Hold a pump's twin stator, and carry 200 W from it to cooling water, in 1,000 pumps a year. From the midpoint between the shafts, 60 mm apart (x through both, y up, z out of the joint face), a plate offers M6 threads 17 deep at (±70, ±46) for screws 50 long and 6 mm dowels 8 proud at (±75, 0); the stator, an oval of radius 36.97 round both shafts, fills z = 12 to 56, and its end turns and the cans in its bores, inside radius 33.5, reach z = 67. An 8 mm steel water tube, bent to radius 16, lies at z = 36 through (−106, 28), (−66, 28), (−43, 45), (48, 45), (75, 18) and their mirror images, and ends 10 short of x = −106, where the corners of its elbow fittings lie; an M12 x 1.5 gland at (0, 65.5) and M6 probes at (−30, 59) and (30, 59.5) in x and z look up from y = 51.5, and room ends at z = 84.

Heat must pass from stator to tube with no air gap, so I cast aluminium A356 round the tube. At 1,000 a year a steel gravity die pays. It parts at z = 36, through the tube's middle, with 1.5° of draft both ways.

- **Wall:** the outside is an oval of radius 54. It leaves about 3 between tube and stator at the closest place, and 5 outside the tube along the top.
- **Stator seat:** bored to radius 37 and 56 deep, it ends at a shoulder 3 wide that places the stack. Glue fills the 0.03 left round the stack, so that no air stays there, and holds it.
- **Closed end:** the room behind runs to z = 72, under a 6 mm floor, so the frame is 78 long.
- **Lugs:** four, 18 wide, are spot-faced 34.5 from the joint, so a 50 mm screw takes 15.5 of thread.
- **Accuracy:** joint face, seat and dowel holes are cut in one set-up, which centres the stator on the shafts.
- **Top:** spot faces 18 across seat the gland and both probes.

The model, in CadQuery:

```python
"""Motor frame."""

import math
import cadquery as cq

X, Y, Z = cq.Vector(1, 0, 0), cq.Vector(0, 1, 0), cq.Vector(0, 0, 1)
SIDES = (-1, 1)
PITCH = {3: 0.5, 4: 0.7, 5: 0.8, 6: 1, 8: 1.25}
CLEAR = {3: 3.4, 4: 4.5, 5: 5.5, 6: 6.6, 8: 9}
DOWEL, DOWEL_LENGTH = 6, 16
PUMP_Y = 10
LOBES = 3
ROLL_R = 5
SPACING = 4 * LOBES * ROLL_R
CAST_R = 3
SPOT_D, SPOT_DEPTH = 11, 1.5  # under M6 heads
PROBE_THREAD = 10
SLIP = 0.02
LEAD_IN = 0.5
HOUSING_R, DIE_DRAFT = 54, 1.5
GATE_W, GATE_T, GATE_FLAT = 50, 12, HOUSING_R + 1  # the gate's stub is milled flat
MOTOR_L, MOTOR_WALL, JACKET_AT, LUG_W = 78, 6, 36, 18
GLAND, GLAND_AT, GLAND_SEAT, GLAND_SPOT, GLAND_THREAD = 12, 65.5, 51.5, 18, 11  # M12 x 1.5
MOTOR_SCREWS = [(s * 70, t * 46) for s in SIDES for t in SIDES]
MOTOR_DOWELS = [(s * 75, 0) for s in SIDES]
MOTOR_PROBES = [(-SPACING / 2, 6.5), (SPACING / 2, 6)]
STACK_AT = 12
STACK_L = 44
STATOR_R = 37
SHOULDER_R = 34
WATER_D = 8
TUBE_STOP = 10  # from a fitting's corner, or a straight one's port face, to the tube's end
WATER_Y = -96
JACKET_PORT = 28
JACKET_HALF = [(WATER_Y - PUMP_Y, JACKET_PORT), (-66, JACKET_PORT), (-43, 45), (48, 45), (75, 18)]
JACKET = [(u, s * v) for s in (1, -1) for u, v in JACKET_HALF[::s]]


def oval(radius, z=0):
    """The outline that lies at one distance round both shafts."""
    return cq.Workplane("XY", origin=(0, 0, z)).slot2D(SPACING + 2 * radius, 2 * radius)


def drill(d, depth, plane, places=((0, 0),)):
    """Holes that go into the face on that plane."""
    return cq.Workplane(plane).pushPoints(places).circle(d / 2).extrude(-depth)


SPLIT_FACE = cq.Plane((0, 0, 0), X, -Z)


def gate_stub(part, parting, reach, thick=GATE_T, root=1.5):
    """The gate of a die casting, on top of its oval."""
    stub = (
        cq.Workplane("XY", origin=(0, HOUSING_R - 4, parting))
        .rect(GATE_W, reach + 4, centered=(True, False))
        .extrude(thick / 2, both=True, taper=DIE_DRAFT)
    )
    roots = cq.selectors.BoxSelector(
        (-1, HOUSING_R - 1, parting - thick), (1, HOUSING_R + 1, parting + thick)
    )
    return part.union(stub).edges(roots).fillet(root)


def motor_room():
    """The room as it is cast; its mouth is then opened out for the stator."""
    mouth = SHOULDER_R + (STACK_AT + STACK_L) * math.tan(math.radians(DIE_DRAFT))
    return (
        oval(mouth)
        .extrude(MOTOR_L - MOTOR_WALL, taper=DIE_DRAFT)
        .faces(">Z")
        .edges()
        .fillet(1)
    )


def jacket_insert():
    """The room that the jacket tube takes in the motor frame."""
    radius = 2 * WATER_D
    points = [cq.Vector(u, v, 0) for u, v in JACKET]
    points[0] = points[0] + X * TUBE_STOP
    points[-1] = points[-1] + X * TUBE_STOP
    path = cq.Workplane("XY", origin=(0, 0, JACKET_AT)).moveTo(points[0].x, points[0].y)
    for before, corner, after in zip(points, points[1:], points[2:]):
        come, go = (corner - before).normalized(), (after - corner).normalized()
        lead = radius * math.tan(come.getAngle(go) / 2)
        start, end = corner - come * lead, corner + go * lead
        path = path.lineTo(start.x, start.y).tangentArcPoint((end.x, end.y), relative=False)
    path = path.lineTo(points[-1].x, points[-1].y)
    return (
        cq.Workplane("YZ", origin=(points[0].x, points[0].y, JACKET_AT))
        .circle(WATER_D / 2)
        .sweep(path)
    )


def lug_outline(inset=0):
    """The oval with its screw lugs, drawn in by the draft."""
    sketch = cq.Sketch().slot(SPACING, 2 * (HOUSING_R - inset))
    for u, v in MOTOR_SCREWS:
        du, dv = 0.15 * u, 0.25 * v
        sketch = sketch.push([(u - du, v - dv)]).slot(
            2 * math.hypot(du, dv), LUG_W - 2 * inset, math.degrees(math.atan2(dv, du))
        )
    return (
        sketch.reset()
        .clean()
        .vertices()
        .filter(
            lambda v: abs(v.X) > SPACING / 2 + 1
            and math.hypot(abs(v.X) - SPACING / 2, v.Y) < HOUSING_R + 0.1
        )
        .fillet(CAST_R + inset)
        .reset()
    )


def motor_frame_casting(gate=2):
    """Parted at the jacket tube."""
    housing = (
        oval(HOUSING_R, JACKET_AT)
        .extrude(MOTOR_L - JACKET_AT, taper=DIE_DRAFT)
        .faces(">Z")
        .edges()
        .fillet(3)
    )
    inset = JACKET_AT * math.tan(math.radians(DIE_DRAFT))
    lugs = (
        cq.Workplane("XY", origin=(0, 0, JACKET_AT))
        .placeSketch(
            lug_outline(),
            lug_outline(inset).moved(cq.Location(cq.Vector(0, 0, -JACKET_AT))),
        )
        .loft(ruled=True)
    )
    return gate_stub(housing.union(lugs), JACKET_AT, gate).cut(motor_room())


GLAND_FACE = cq.Plane((0, GLAND_SEAT, GLAND_AT), X, Y)

lugs = cq.Plane((0, 0, JACKET_AT), X, Z)
part = (
    motor_frame_casting()
    .cut(jacket_insert())
    .cut(
        cq.Workplane("XY", origin=(0, GATE_FLAT, JACKET_AT))
        .box(GATE_W + 2, GATE_T, GATE_T + 2, centered=(True, False, True))
    )
    .cut(oval(STATOR_R).extrude(STACK_AT + STACK_L))
)
mouth = part.faces("<Z").val().innerWires()[0]
part = part.newObject(mouth.Edges()).chamfer(LEAD_IN)
part = (
    part.cut(drill(CLEAR[6], JACKET_AT, lugs, MOTOR_SCREWS))
    .cut(drill(SPOT_D, SPOT_DEPTH, lugs, MOTOR_SCREWS))
    .cut(drill(DOWEL + SLIP, DOWEL_LENGTH / 2 + 1, SPLIT_FACE, MOTOR_DOWELS))
    .cut(
        cq.Workplane(GLAND_FACE)
        .pushPoints([(0, 0), *MOTOR_PROBES])
        .circle(GLAND_SPOT / 2)
        .extrude(4)
    )
    .cut(drill(6, PROBE_THREAD, GLAND_FACE, MOTOR_PROBES))
    .cut(drill(6 - PITCH[6], GLAND_SEAT - SHOULDER_R + 2, GLAND_FACE, MOTOR_PROBES))
    .cut(drill(GLAND, GLAND_THREAD, GLAND_FACE))
    .cut(drill(GLAND - 1.5, GLAND_SEAT - SHOULDER_R + 2, GLAND_FACE))
)

result = part
```
